A toy car's wheel drive needs a compound gear between the motor's pinion and the next gear. There are four in a car, so 400,000 a year.

Datum: y along the axis, from the car's centre line (mm). All teeth are of module 0.5 and 20°.

- It turns freely on a fixed 2 mm steel pin.
- The motor's pinion has 10 teeth, shifted out by 0.3 module, at a centre distance of 10 mm and y = 12.5 to 17.5. It runs at up to 14,000 rpm and gives 4.3 mN·m stalled.
- The next gear has 28 teeth, shifted in by 0.3 module, at 9.5 mm and y = 7.6 to 11.6. It can slide 0.2 mm outward.
- Both mates are acetal.
- Housing ribs bound it at y = 7.1 and 20.
- It is greased once, for life, and should run quietly.

The centre distances fix the teeth: 10 mm with a 10-tooth pinion means 30 here, and 9.5 mm with a 28-tooth gear means 10. The step is 3:1.

Ten teeth at 20° would be badly undercut, so the small gear is shifted out by 0.3 module. The large one is shifted in by as much, to suit its mate at the standard distance.

At stall the small gear carries 3 × 4.3 = 12.9 mN·m, or 5.2 N at its 2.5 mm pitch radius. Over 4 mm of meshing width that bends a tooth at roughly 10 MPa, so plastic will do. I mould it in PA6, because unlike plastics wear less and run more quietly together than acetal on acetal.

The bore is 2.1 mm. A 4.6 mm hub runs on to y = 19.7, so the ribs locate the gear with 0.3 mm of play at each end. The next gear's face is at y = 11.6, and the two can slide 0.5 mm toward each other. If the large gear started at 11.9, only 0.3 mm away, they could rub. So it starts at 12.3, where the small one runs on to meet it. That leaves 0.2 mm between them at worst, and the motor's pinion, which starts at 12.5, meshes over 3.4 mm. A 2 mm deep recess in the large gear's face evens out the wall, which keeps the teeth round as they cool.

CAD program (build123d, mm):

```python
"""First gear. Its axis is z, which is the brief's y: z = 0 is the car's centre line."""

from math import acos, cos, pi, radians, sin, tan
from build123d import *

DRAFT = 1
SIDES = (1, -1)
CUT = Mode.SUBTRACT
SHIFT, BACKLASH = 0.3, (0.02, 0.08)  # taken off the teeth of the pinions, and of the wheels
STAGES = ((0.5, 10, 30), (0.5, 10, 28), (0.6, 12, 30))  # module and teeth; 21:1
GEAR_BORE = 2.1
FIRST_Y = (7.4, 12.3, 15.9, 19.7)  # the large gear starts clear of the next gear's face at 11.6, however both slide


def post(at, d, z0, z1, taper=DRAFT, plane=Plane.XY):
    """A round boss or hole of diameter d at z0, narrowing toward z1; it widens if taper is negative."""
    base = Plane(plane.from_local_coords((*at[:2], z0)), z_dir=plane.z_dir * (1 if z1 > z0 else -1))
    length = abs(z1 - z0)
    return Solid.make_cone(d / 2, d / 2 - length * tan(radians(taper)), length, base) if taper else Solid.make_cylinder(d / 2, length, base)


def turned(profile):
    """A body of revolution about z from (radius, z) corners."""
    return Solid.revolve(Face(Wire.make_polygon([(r, 0, z) for r, z in profile])), 360, Axis.Z)


def gear_outline(module, teeth, z):
    """Involute teeth of 20 degrees. Pinions are shifted out and have a tooth on x; wheels are shifted in and have a gap there."""
    shift, start, thinner = (SHIFT, 0, BACKLASH[0]) if teeth < 17 else (-SHIFT, 0.5, BACKLASH[1])
    pitch, pressure = module * teeth / 2, radians(20)
    base, tip, root = pitch * cos(pressure), pitch + module * (1 + shift), pitch - module * (1.25 - shift)
    involute = lambda angle: tan(angle) - angle
    half = lambda r: (module * (pi / 2 + 2 * shift * tan(pressure)) - thinner) / (2 * pitch) + involute(pressure) - involute(acos(min(base / r, 1)))
    at = lambda k, r, side: (r * cos(a := 2 * pi * (k + start) / teeth + side * half(r)), r * sin(a))
    low = max(base, root)
    flank = (low, low + (tip - low) * 0.4, tip)
    edges = []
    for k in range(teeth):
        edges += [Edge.make_three_point_arc(*(at(k, r, side) for r in flank)) for side in SIDES]
        edges += [Edge.make_line(at(k, tip, -1), at(k, tip, 1)), Edge.make_line(at(k, root, 1), at(k + 1, root, -1))]
        edges += [Edge.make_line(at(k, root, side), at(k, low, side)) for side in SIDES if low > root]
    return Face(Wire(edges)).moved(Pos(0, 0, z))


def teeth_between(stage, wheel, z0, z1):
    """The pinion (0) or the wheel (1) of a stage."""
    module, *teeth = STAGES[stage]
    return Solid.extrude(gear_outline(module, teeth[wheel], z0), (0, 0, z1 - z0))


def bore(d, z0, z1):
    """With a lead-in at both ends."""
    return turned([(0, z0 - 1), (d / 2 + 0.3, z0 - 1), (d / 2 + 0.3, z0), (d / 2, z0 + 0.3), (d / 2, z1 - 0.3), (d / 2 + 0.3, z1), (d / 2 + 0.3, z1 + 1), (0, z1 + 1)])


def web_recess(inner, outer, face, depth):
    way = 1 if depth > 0 else -1
    return turned([(inner, face - way * 0.1), (outer, face - way * 0.1), (outer - 0.1, face + depth), (inner + 0.1, face + depth)])


start, step, face, end = FIRST_Y
with BuildPart() as gear:
    add([teeth_between(1, 0, start, step), teeth_between(0, 1, step, face), post((0, 0), 4.6, face, end)])
    add([web_recess(2.4, 5.4, face, -2), bore(GEAR_BORE, start, end)], mode=CUT)

result = gear.part
```
